- Carries everything on a 31 g indoor ducted quadcopter. Datum: floor, centre; nose to -y.
- Four motors, axes at (±23, ±23): three M1.4 lugs, 1.4 mm thick, on a 6.6 mm circle, one pointing outward. Screws are 3 mm long with 0.6 mm heads.
- 31 mm propellers; tips run 11 to 12.5 mm above the motor's mounting face.
- Cell, 56 x 11 mm, 5.5 to 6.6 mm thick, 7.7 g: slides in from behind, comes out by finger.
- Flight board on four soft mounts, 18.4 mm out on both axes: bore 2.8 mm, 5.6 mm tall when clamped. 1.4 mm screws close each from above; all but the front one also hold the canopy. For set-up, a USB plug 10.6 mm wide and 8.5 mm deep reaches the board from below through the empty tray, 12 mm behind the centre.
- Two pairs of 1.4 mm battery leads need holding near the rear left motor.
- Wall hits at 5 m/s: the cell pushes 19 N forward or back.
- Under 90 mm square; 20,000 a year.

One PP moulding does it: light, tough, and springy enough for a built-in latch. It parts in two halves without slides, so the tray is open above and below, with three stirrups as its floor.

Ducts of 32.5 mm bore leave 0.75 mm round the propellers. Between them remain 13.5 mm, just enough for an 11.4 mm tray with 0.95 mm rails that merge into the duct walls. Motor pads are 1.6 mm thick, so the screws end flush in the lugs; struts run on beneath as feet and keep the heads off the floor.

A tongue presses cells of any listed thickness. The latch must hold the cell in a full-speed tail-first hit at 19 N. With a 1.25 mm root and a 1.3 mm barb it would hold about 10 N, only 5 N on the thinnest cell. So it is 1.8 mm thick at its root and 1.4 mm at its tip, and its barb is 1.8 mm deep. The thinnest cell slips out once the barb has risen 0.9 mm, to the cell's rounded edge. The push, on average 2.6 mm below the latch's middle, does that at 2 x 1400 MPa x 2.2 mm⁴ x 0.9 mm / (2.6 mm x (10.3 mm)²) = 20 N; friction adds to this, and the other cells sit deeper behind the barb. A finger still lifts the latch, with 6 to 11 N. Over the thickest cell that strains its root by 3 to 4%, much for PP at every swap, so the latch needs a cycling test. The front wall takes the forward push, low on its face, which needs a test.

Each post has a 4 mm seat and a 2.8 mm pin that stops the screw before the mount is crushed. A comb under one strut grips the leads in 1.1 mm throats.

CAD program (FreeCAD, mm):

```python
"""Frame."""

import math
import FreeCAD as App
import Part
from FreeCAD import Vector

ARM = 23                      # each rotor axis from both middle planes
BOARD_PATTERN = 26            # whoop standard: four posts on a 26 mm square, turned by 45 degrees
POST_R = BOARD_PATTERN / math.sqrt(2)
POSTS = [(0, -POST_R), (POST_R, 0), (0, POST_R), (-POST_R, 0)]      # front, left, rear, right
ROTORS = [("front left", 1, -1, 1, 52), ("rear right", -1, 1, 1, 18),
          ("front right", -1, -1, -1, 42), ("rear left", 1, 1, -1, 11)]
DRAFT = 1
LEAN = math.tan(math.radians(DRAFT))
RING_BORE, RING_WALL, RING_LOW, RING_TOP = 32.5, 0.85, 9.5, 15
LIP_OUT, LIP_HIGH = 0.35, 0.8
INNER_ARC = {-1: (78, 184), 1: (150, 282)}      # front and rear ring on the +x side: the arc that has no lip
DECK_Z = 10.8                 # grommet seats, top of the tray, underside of the bridges
BRIDGE_AT, BRIDGE_WALL, BRIDGE_TOP, PROW_Y, PROW_ANGLE = 25.8, 1.1, 14.7, -28.6, 42
PAD_D, PAD_LOW, PAD_TOP, PAD_BORE = 10.2, 0.8, 2.4, 3           # a 3 mm screw ends flush with the motor's lug
MOTOR_PCD, MOTOR_HOLE = 6.6, 1.6                # 3 x M1.4 on a 6.6 mm circle
STRUT_W = 1.5
STRUT_UPPER = [(4.8, PAD_TOP), (11, 4.8), (16.5, 11.1)]         # (radius, z) along a strut's arc
STRUT_LOWER = [(4.6, 0), (11.6, 3.4), (17, 9.6)]
FOOT_R = 2.2                  # the struts run on under the pad as feet that shield the screw heads
WEB_WALL, WEB_LOW = 1.2, 8.2                    # webs and posts end 7 mm above the tray's floor: room for a thick or swollen cell
POST_D, POST_CORE, POST_CHAMFER = 4, 2.2, 0.4
PIN_D, PIN_TOP, PIN_BORE, PIN_ENTRY = 2.8, 16.4, 1, 1.4         # inside the grommets; the pilot is 0.7 of the screw, as PP needs
CLIP_STRUT = App.Placement(Vector(ARM, ARM, 0), App.Rotation(Vector(0, 0, 1), 105))
WIRE_CLIPS = [(9.9, [1.5]), (12.2, [1.5]), (14.5, [3.6, 5])]
LEAD_D, FINGER_W, FINGER_THICK, FINGER_BARB, FINGER_PAST = 1.4, 0.9, 1.2, 0.15, 1.3
CELL_H = 6
CELL_LONG = 56
CELL_FRONT = -23
CELL_PLAY = 0.2
TRAY_W, TRAY_FLOOR, TRAY_WALL, RAIL_LOW, GUSSET_FROM = 11.4, 1.2, 0.95, 5, 13.5
MOUTH_W, MOUTH_FROM, MOUTH_END = 14, 26, 30.6
STIRRUP_W, STIRRUP_OUT, RAMP_LONG, RAMP_LAND = 3.2, 1.2, 1.6, 0.5
STIRRUP_Y = (-10.4, 6, MOUTH_END - STIRRUP_W / 2)
CELL_TOP, CELL_REAR = TRAY_FLOOR + CELL_H, CELL_FRONT + CELL_LONG
TONGUE_FROM, TONGUE_W, TONGUE_LONG, TONGUE_ROOT, TONGUE_TIP, TONGUE_PINCH = 1.4, 8, 9.2, 0.9, 0.75, 0.7
BAR_W, BAR_RAMP = 2.6, 1.6    # the tongue's cross bar; its underside slopes, to lead the cell's nose down
# The latch is stiff and its barb deep enough to hold even the thinnest cell against 19 N
LATCH_FROM, LATCH_W, LATCH_ROOT, LATCH_TIP, LATCH_ROOM = 22.9, 6.4, 1.8, 1.4, 0.4
LATCH_BARB, LATCH_HOOK, LATCH_RAMP, LATCH_TAB = 1.8, 0.2, 35, 4.6

ORIGIN, UP = Vector(0, 0, 0), Vector(0, 0, 1)


def motor_place(sx, sy, z=PAD_TOP):
    """A motor's frame: its +x points to the middle of the craft."""
    return App.Placement(Vector(sx * ARM, sy * ARM, z), App.Rotation(UP, math.degrees(math.atan2(-sy, -sx))))


def rod(d, z0, z1, at=(0, 0)):
    """A round from z0 to z1."""
    return Part.makeCylinder(d / 2, z1 - z0, Vector(at[0], at[1], z0))


def slab(w, h, z0, z1, at=(0, 0)):
    """A block w by h from z0 to z1."""
    return Part.makeBox(w, h, z1 - z0, Vector(at[0] - w / 2, at[1] - h / 2, z0))


def upright_face(points, y=0):
    """A face from (x, z) points."""
    return Part.Face(Part.makePolygon([Vector(x, y, z) for x, z in [*points, points[0]]]))


def turned(points, arc=360):
    """A profile of (radius, z) points, revolved about the z axis from +x on."""
    return upright_face(points).revolve(ORIGIN, UP, arc)


def crosswise(points, w):
    """A profile of (y, z) points, w wide across the middle plane."""
    face = Part.Face(Part.makePolygon([Vector(-w / 2, y, z) for y, z in [*points, points[0]]]))
    return face.extrude(Vector(w, 0, 0))


def ruled_loft(sections):
    """A solid through outlines, each given as (z, points)."""
    wires = [Part.makePolygon([Vector(x, y, z) for x, y in [*points, points[0]]]) for z, points in sections]
    return Part.makeLoft(wires, True, True)


def tapered(points, z, amount, taper):
    """A counterclockwise outline at z, extruded up or down and drawn in by the taper."""
    inset = abs(amount) * math.tan(math.radians(taper))
    end = []
    for a, b, c in zip(points[-1:] + points[:-1], points, points[1:] + points[:1]):
        u = Vector(b[0] - a[0], b[1] - a[1], 0).normalize()
        v = Vector(c[0] - b[0], c[1] - b[1], 0).normalize()
        k = inset / (1 + u.dot(v))
        end.append((b[0] - (u.y + v.y) * k, b[1] + (u.x + v.x) * k))
    return ruled_loft([(z, points), (z + amount, end)])


def rectangle(w, h, at=(0, 0)):
    """The corners of a rectangle, counterclockwise."""
    x, y = at
    return [(x - w / 2, y - h / 2), (x + w / 2, y - h / 2), (x + w / 2, y + h / 2), (x - w / 2, y + h / 2)]


def duct(sy):
    """A ring of the +x side about its own axis, with its lip on the outer arc."""
    bore, outer = RING_BORE / 2, RING_BORE / 2 + RING_WALL
    mouth, under_lip = bore + (RING_TOP - RING_LOW) * LEAN * 1.3, RING_TOP - LIP_HIGH
    start, end = INNER_ARC[sy]
    inner = turned([(bore - 1, RING_LOW), (outer + 0.05, RING_LOW), (outer + 0.1, DECK_Z), (outer, RING_TOP),
                    (bore - 1, RING_TOP)], end - start)
    lipped = turned([(bore - 1, RING_LOW), (outer - 0.06, RING_LOW), (outer + 0.04, under_lip - 0.6), (outer + LIP_OUT, under_lip),
                     (outer + LIP_OUT - 0.04, RING_TOP - 0.2), (outer + LIP_OUT - 0.2, RING_TOP), (bore - 1, RING_TOP)],
                    360 - end + start)
    ring = inner.rotated(ORIGIN, UP, start).fuse(lipped.rotated(ORIGIN, UP, end)).removeSplitter()
    # One drafted bore through both arcs
    return ring.cut(Part.makeCone(bore, mouth, RING_TOP - RING_LOW, Vector(0, 0, RING_LOW)))


def spider():
    """A motor pad on its three struts, the first toward +x."""
    y = -STRUT_W / 2
    upper = [Vector(r, y, z) for r, z in STRUT_UPPER]
    lower = [Vector(r, y, z) for r, z in STRUT_LOWER]
    foot = Part.makePolygon([lower[0], Vector(FOOT_R, y, 0), Vector(FOOT_R, y, PAD_TOP), upper[0]])
    outline = Part.Wire([Part.Arc(*upper).toShape(), Part.LineSegment(upper[-1], lower[-1]).toShape(),
                         Part.Arc(*lower[::-1]).toShape(), *foot.Edges])
    strut = Part.Face(outline).extrude(Vector(0, STRUT_W, 0))
    pad = rod(PAD_D, PAD_LOW, PAD_TOP).cut(rod(PAD_BORE, PAD_LOW, PAD_TOP))
    for angle in (60, 180, 300):
        a = math.radians(angle)
        pad = pad.cut(rod(MOTOR_HOLE, PAD_LOW, PAD_TOP, (MOTOR_PCD / 2 * math.cos(a), MOTOR_PCD / 2 * math.sin(a))))
    return pad.fuse([strut.rotated(ORIGIN, UP, angle) for angle in (0, 120, 240)]).removeSplitter()


def tray_plan(by=0.0, y0=-50.0, y1=50.0):
    """The tray's inside from above between y0 and y1, widened by so much: shut in front, flared at its mouth."""
    flare = (MOUTH_W - TRAY_W) / 2 / (MOUTH_END - MOUTH_FROM)
    y0, y1 = max(y0, CELL_FRONT - CELL_PLAY - by), min(y1, MOUTH_END)
    stations = [y0, MOUTH_FROM, y1] if y0 < MOUTH_FROM < y1 else [y0, y1]
    side = [(TRAY_W / 2 + by + max(0, y - MOUTH_FROM) * flare, y) for y in stations]
    return [*side, *[(-x, y) for x, y in side[::-1]]]


def stirrup_opening(y):
    """The room for the cell in a stirrup: a little wider than between the rails, with draft, and a ramp at the floor's rear edge."""
    front, rear = y - STIRRUP_W / 2, y + STIRRUP_W / 2
    opening = ruled_loft([(z, tray_plan(by, front, rear)) for z, by in ((0, 0.08), (DECK_Z, 0.2))])
    floor = crosswise([(front, 0), (rear, 0), (rear, RAMP_LAND), (rear - RAMP_LONG, TRAY_FLOOR), (front, TRAY_FLOOR)], 2 * MOUTH_W)
    return opening.cut(floor)


def latch_side():
    """The latch from the side, as (y, z): its underside from the root to the end of the tab, and its top."""
    catch, barb, rise = CELL_REAR + CELL_PLAY, CELL_TOP - LATCH_BARB, math.tan(math.radians(LATCH_RAMP))
    end, end_z = catch + LATCH_TAB, barb + (LATCH_TAB - 0.6) * rise
    under = [(LATCH_FROM - 0.3, WEB_LOW), (LATCH_FROM, WEB_LOW), (catch + LATCH_HOOK, CELL_TOP), (catch, barb), (catch + 0.6, barb), (end, end_z)]
    top = [(LATCH_FROM - 0.3, WEB_LOW + LATCH_ROOT), (LATCH_FROM, WEB_LOW + LATCH_ROOT), (catch, CELL_TOP + LATCH_TIP),
           (catch + LATCH_TAB / 2, CELL_TOP + LATCH_TIP), (end, end_z + LATCH_TIP)]
    return under, top


def wire_clips():
    """A comb under a strut, x along it: the battery leads snap up into its slots."""
    first, last = WIRE_CLIPS[0][0] - LEAD_D / 2 - FINGER_W, WIRE_CLIPS[-1][0] + LEAD_D / 2 + FINGER_W
    y, thick = -STRUT_W, 2 * STRUT_W
    arc = [Vector((a + c) / 2, y, (b + d) / 2) for (a, b), (c, d) in zip(STRUT_UPPER, STRUT_LOWER)]
    below = Part.makePolygon([arc[2], Vector(arc[2].x, y, 0), Vector(arc[0].x, y, 0), arc[0]])
    comb = Part.Face(Part.Wire([Part.Arc(*arc).toShape(), *below.Edges])).extrude(Vector(0, thick, 0))
    for r, heights in WIRE_CLIPS:
        tip, half, throat = heights[0] - FINGER_PAST, LEAD_D / 2, LEAD_D / 2 - FINGER_BARB
        side = [(half, heights[-1] + half), (half, heights[0] - 0.2), (throat, heights[0] - half), (half, tip)]
        slot = upright_face([*[(r + x, z) for x, z in side], *[(r - x, z) for x, z in side[::-1]]], y)
        comb = comb.cut(slot.extrude(Vector(0, thick, 0)))
        comb = comb.cut(Part.makeBox(last, thick, 5, Vector(r - half, y, tip - 5)))
    comb = comb.cut(Part.makeBox(last, thick, 5, Vector(0, y, WIRE_CLIPS[0][1][0] - FINGER_PAST - 5)))
    plan = rectangle(last - first + 0.2, FINGER_THICK + 0.2, ((first + last) / 2, 0))
    return comb.common(tapered(plan, RING_LOW, -RING_LOW, 0.6))


def make_frame():
    span = 2 * ARM - RING_BORE + 3              # bridges and webs are trimmed in the rings' walls
    # Bridges between the rings: straight at the sides, pointed in front
    parts = [tapered(rectangle(BRIDGE_WALL, span, (x, 0)), DECK_Z, BRIDGE_TOP - DECK_Z, DRAFT) for x in (BRIDGE_AT, -BRIDGE_AT)]
    sweep_back, thick = span / 2 * math.tan(math.radians(PROW_ANGLE)), BRIDGE_WALL / math.cos(math.radians(PROW_ANGLE))
    sections = []
    for z, inset in ((DECK_Z, 0), (BRIDGE_TOP, 0.1)):
        front = [(-span / 2, PROW_Y + inset + sweep_back), (0, PROW_Y + inset), (span / 2, PROW_Y + inset + sweep_back)]
        sections.append((z, [*front, *[(x, y + thick - 2 * inset) for x, y in front[::-1]]]))
    parts.append(ruled_loft(sections))
    # The rear bridge steps forward in its middle and reaches down to carry the latch
    knee, run, slope = LATCH_W / 2 + 1.5 * LATCH_ROOM, 3.6, 1.4
    sections = []
    for z, inset in ((WEB_LOW, 0), (DECK_Z, 0), (BRIDGE_TOP, 0.07)):
        fore, back, mitre = LATCH_FROM - BRIDGE_WALL + inset, LATCH_FROM - inset, BRIDGE_WALL / 2 - inset
        side = [(knee + mitre, fore), (knee + run, fore + (run - mitre) * slope), (knee + run, back + run * slope), (knee, back)]
        sections.append((z, [*side, *[(-x, y) for x, y in side[::-1]]]))
    parts.append(ruled_loft(sections))
    # Webs that carry the posts and back the latch, and gussets that tie the tray's rails to the rings
    parts += [slab(WEB_WALL, span, WEB_LOW, DECK_Z, at) for at in (POSTS[1], POSTS[3])]
    parts += [slab(TRAY_W + TRAY_WALL, WEB_WALL, WEB_LOW, DECK_Z, at) for at in (POSTS[0], POSTS[2])]
    parts.append(slab(WEB_WALL, LATCH_FROM - POST_R, WEB_LOW, DECK_Z, (0, (LATCH_FROM + POST_R) / 2)))
    for sx in (-1, 1):
        for sy in (-1, 1):
            at = (sx * (TRAY_W + 5) / 2, sy * (POST_R + GUSSET_FROM) / 2)
            parts.append(slab(4.4, POST_R - GUSSET_FROM, RING_LOW, DECK_Z, at))
    frame = parts[0].fuse(parts[1:]).removeSplitter()
    for _, sx, sy, _, _ in ROTORS:
        frame = frame.cut(rod(RING_BORE + 0.6, WEB_LOW - 1, RING_TOP, (sx * ARM, sy * ARM)))
    # Battery tray: two rails that flank the cell and run into all four rings, and the front wall that stops it
    outside, inside = tray_plan(TRAY_WALL), tray_plan()
    rails = [*outside[3:], *outside[:3], *inside[2::-1], *inside[:2:-1]]
    frame = frame.fuse(tapered(rails, DECK_Z, RAIL_LOW - DECK_Z, 0.6)).removeSplitter()
    # Three stirrups carry the cell; the rear one is open under the latch
    for y in STIRRUP_Y:
        stirrup = tapered(tray_plan(STIRRUP_OUT, y - STIRRUP_W / 2, y + STIRRUP_W / 2), DECK_Z, -DECK_Z, 0.6)
        frame = frame.fuse(stirrup).removeSplitter().cut(stirrup_opening(y))
    frame = frame.cut(slab(LATCH_W + 2 * LATCH_ROOM, STIRRUP_W, 0, TRAY_FLOOR, (0, STIRRUP_Y[-1])))
    # The spring tongue on its cross bar, and the latch
    rear = TONGUE_FROM + BAR_W
    bar = crosswise([(TONGUE_FROM, WEB_LOW), (TONGUE_FROM + 0.3, WEB_LOW), (rear, WEB_LOW + BAR_RAMP), (rear, DECK_Z), (TONGUE_FROM, DECK_Z)],
                    TRAY_W + TRAY_WALL)
    root, tip, low = TONGUE_FROM, TONGUE_FROM - TONGUE_LONG, CELL_TOP - TONGUE_PINCH
    tongue = crosswise([(root, WEB_LOW), (root, WEB_LOW + TONGUE_ROOT), (tip, low + TONGUE_TIP), (tip, low)], TONGUE_W)
    nose = [e for e in tongue.Edges if e.CenterOfMass.distanceToPoint(Vector(0, tip, low)) < 0.001]
    tongue = tongue.makeFillet(0.3, nose)
    under, top = latch_side()
    latch = crosswise([*under, *top[::-1]], LATCH_W)
    frame = frame.fuse([bar, tongue, latch]).removeSplitter()
    # Rings, and the motor pads on their struts
    for sy in (-1, 1):
        ring = duct(sy)
        mirrored = ring.mirror(ORIGIN, Vector(1, 0, 0))
        frame = frame.fuse([ring.translated(Vector(ARM, sy * ARM, 0)), mirrored.translated(Vector(-ARM, sy * ARM, 0))])
    pad = spider()
    frame = frame.fuse([pad.transformed(motor_place(sx, sy, 0).toMatrix()) for _, sx, sy, _, _ in ROTORS])
    frame = frame.fuse(wire_clips().transformed(CLIP_STRUT.toMatrix())).removeSplitter()
    # Posts: a seat for the grommet, and a pin that the screw draws the canopy down on
    post = turned([(0, WEB_LOW), (POST_D / 2 - POST_CHAMFER, WEB_LOW), (POST_D / 2, WEB_LOW + POST_CHAMFER), (POST_D / 2, DECK_Z), (PIN_D / 2 + 0.03, DECK_Z),
                   (PIN_D / 2 - 0.03, PIN_TOP - 0.2), (PIN_D / 2 - 0.2, PIN_TOP), (0, PIN_TOP)])
    bore = turned([(0, WEB_LOW), (POST_CORE / 2, WEB_LOW), (POST_CORE / 2 - 0.1, DECK_Z - 0.9), (PIN_ENTRY / 2, DECK_Z - 0.9),
                   (PIN_BORE / 2, DECK_Z + 1.4), (PIN_BORE / 2, PIN_TOP - 0.3), (PIN_ENTRY / 2, PIN_TOP), (0, PIN_TOP)])
    frame = frame.fuse([post.translated(Vector(x, y, 0)) for x, y in POSTS]).removeSplitter()
    frame = frame.cut([bore.translated(Vector(x, y, 0)) for x, y in POSTS])
    return frame.removeSplitter()


result = make_frame()
Part.show(result)
```
